Dishes ride on this part in a restaurant robot, and guests take them from its front. Datum: the robot's turning axis, y rearward, z from the top of the steel carrier below.
- It holds 10 kg on a free surface of at least 400 x 330 mm, and 150 N from a leaning hand at y = 238.
- The carrier supports it from y = -170 to 170, with two openings of 150 x 230 mm centred at x = ±90.
- Captive M4 thumb screws come up at (±137.5, ±140) and reach 6 mm above the carrier.
- The M5 studs and nuts that fasten the carrier stand up to 7 mm above it at x = ±199, between y = -146 and 24.
- The carrier's side ears have inner faces at x = ±213, up to z = 27. A guard encloses the rear at x = ±215 and y = 260.
- All of it stays within 340 mm of the axis.
- Spills must stay on it, and it is taken off for washing.
- 9,000 a year.

Spills rule out any hole in the floor, so the thumb screws enter inserts in four blind bosses underneath. The tray is black ABS, injection moulded, with a 3 mm floor and wall.

It is 515 mm long and 426 mm wide, which leaves 2 mm to the guard at each side. The ends overhang the carrier by almost 90 mm, so thirteen ribs, 9 mm deep at 27.5 mm pitch, run lengthwise. At the carrier's edge 150 N x 68 mm = 10 N m acts on about 850 mm³: 12 MPa if it spreads over the width. A cross rib ties them at y = ±185; beyond it they run out toward the ends.

The sides flare, so the tray leaves its mould freely. The rim is 28 mm high halfway along, where dishes could slide off sideways, and falls to 11 mm at the ends, where they are lifted out. A notch 220 mm wide and 36 mm deep in the front edge lets a hand get under a dish.

CAD program (build123d, mm):

```python
"""Tray. Its floor is closed: four thumb screws, captive in the carrier, hold it from below, and it lifts off for washing.

z = 0 is the floor's underside, 9 above the top of the carrier."""

import math
from build123d import *

SIDES = (1, -1)  # the robot's left is +x, its front -y
WALL = 3  # moulded shells
DRAFT = 1
COVE = WALL / 2  # inside corners between their walls
FAR = 700  # cutters reach this far
TRAY_L = 515
TRAY_SIDE_H, TRAY_END_H = 28, 11
TRAY_FLOOR = (197, 186, 248)  # half width at the front and at the rear, half length
TRAY_FLARE = (0.73, 0.86)  # the rim's run for each mm of height, at the sides and at the ends
TRAY_CORNER, NOTCH_W, NOTCH_DEPTH = 58, 220, 36
TRAY_RIB_H, TRAY_RIBS, TRAY_RIB_PITCH, TRAY_RIB_END, TRAY_CROSS_RIB, TRAY_SCREWS = 9, 13, 27.5, 230, 185, (275, 280)


def tan(degrees):
    return math.tan(math.radians(degrees))


def both_sides(corners):
    """Corners on the left, then their mirror images on the right."""
    return [*corners, *[(-c[0], *c[1:]) for c in corners[::-1]]]


def outline(corners):
    """A flat face from corners (x, y) or (x, y, radius)."""
    arcs = []
    for before, corner, after in zip([corners[-1], *corners], corners, [*corners[1:], corners[0]]):
        at, r = Vector(corner[:2]), corner[2] if len(corner) > 2 else 0
        a, b = (Vector(before[:2]) - at).normalized(), (Vector(after[:2]) - at).normalized()
        half = math.radians(a.get_angle(b)) / 2
        arcs.append((at + a * r / math.tan(half), at + (a + b).normalized() * (r / math.sin(half) - r), at + b * r / math.tan(half)) if r else (at,))
    edges = [Edge.make_three_point_arc(*arc) for arc in arcs if len(arc) == 3]
    face = Face(Wire(edges + [Edge.make_line(p[-1], q[0]) for p, q in zip(arcs, arcs[1:] + arcs[:1])]))
    return face if face.normal_at().Z > 0 else -face


def taper(at, way, d, length, draft=0.5):
    """A round boss or core pin that starts with diameter d and grows by its draft."""
    return Solid.make_cone(d / 2, d / 2 + length * tan(draft), length, Plane(at, z_dir=way))


def drafted(plane, width, height, r, depth, draft=DRAFT):
    """A rounded rectangle that grows by its draft along the plane's normal."""
    def section(z):
        more = z * tan(draft)
        return plane.offset(z) * outline(both_sides([(width / 2 + more, s * (height / 2 + more), r + more) for s in (-1, 1)])).outer_wire()
    return Solid.make_loft([section(0), section(depth)], ruled=True)


def round_end(body, end, r=COVE):
    """A body with the edges of its lowest (0) or highest (-1) face rounded."""
    return body.fillet(r, body.faces().sort_by(lambda f: f.normal_at().Z)[end].edges())


def across(edges):
    """A side profile, given at x = -FAR, drawn right across the robot."""
    return Solid.extrude(Face(Wire(edges)), (2 * FAR, 0, 0))


def side_lines(points):
    return [Edge.make_line((-FAR, *a), (-FAR, *b)) for a, b in zip(points, points[1:])]


def wedge(points):
    return across(side_lines([*points, points[0]]))


def tray_outline(z, inset=0):
    """The tray's outline at a height above its underside, with the hand notch in front."""
    front, rear = (half + z * TRAY_FLARE[0] - inset for half in TRAY_FLOOR[:2])
    end, r = TRAY_FLOOR[2] + z * TRAY_FLARE[1] - inset, TRAY_CORNER + z * TRAY_FLARE[0] - inset
    runs = [[(0, NOTCH_DEPTH - end), (NOTCH_W / 5, NOTCH_DEPTH - end), (NOTCH_W / 5, -end), (NOTCH_W / 2, -end)], [(NOTCH_W / 2, -end), (front - r, -end)],
            [(front - r, -end), (front, -end), (front, r - end)], [(front, r - end), (rear, end - r)], [(rear, end - r), (rear - 2, end), (rear - r, end)]]
    runs += [[(rear - r, end), (r - rear, end)], *[[(-x, y) for x, y in run[::-1]] for run in runs[::-1]]]
    return Wire([(Edge.make_line if len(run) == 2 else Edge.make_bezier)(*[(x, y, z) for x, y in run]) for run in runs])


def tray_body(wall=0):
    return Solid.make_loft([tray_outline(z, 1.27 * wall) for z in (wall, TRAY_SIDE_H + 4 + wall)], ruled=True)


def over_tray_rim(drop=0):
    """All that lies above the arc of the rim."""
    end = TRAY_L / 2 + 40
    low = TRAY_SIDE_H - (TRAY_SIDE_H - TRAY_END_H) * (2 * end / TRAY_L) ** 2 - drop
    arc = Edge.make_three_point_arc((-FAR, -end, low), (-FAR, 0, TRAY_SIDE_H - drop), (-FAR, end, low))
    return across([arc, *side_lines([(end, low), (FAR, low), (FAR, FAR), (-FAR, FAR), (-FAR, low), (-end, low)])])


def grid(across_x, along_y):
    return [(sx * across_x / 2, sy * along_y / 2) for sx in SIDES for sy in SIDES]


with BuildPart() as tray:
    add(tray_body())
    add([round_end(tray_body(WALL), 0), over_tray_rim()], mode=Mode.SUBTRACT)
    for x in [(k - TRAY_RIBS // 2) * TRAY_RIB_PITCH for k in range(TRAY_RIBS)]:
        short = NOTCH_DEPTH * (abs(x) < NOTCH_W / 2)
        add(drafted(Plane((x, short / 2, -TRAY_RIB_H)), 1.6, 2 * TRAY_RIB_END - short, 0.5, TRAY_RIB_H + 1))
    for s in SIDES:  # past a cross rib, the ribs run out toward the end
        add(drafted(Plane((0, s * TRAY_CROSS_RIB, -TRAY_RIB_H)), TRAY_RIBS * TRAY_RIB_PITCH - 20, 1.6, 0.5, TRAY_RIB_H + 1))
        add(wedge([(s * (TRAY_CROSS_RIB + 4), -TRAY_RIB_H), (s * (TRAY_RIB_END + 4), -1), (s * (TRAY_RIB_END + 4), -TRAY_RIB_H)]), mode=Mode.SUBTRACT)
    for x, y in grid(*TRAY_SCREWS):  # blind bosses for the inserts
        add(taper((x, y, -TRAY_RIB_H), (0, 0, 1), 9, TRAY_RIB_H + 1))
        add(taper((x, y, -TRAY_RIB_H), (0, 0, 1), 5, TRAY_RIB_H, -0.5), mode=Mode.SUBTRACT)

result = tray.part
```
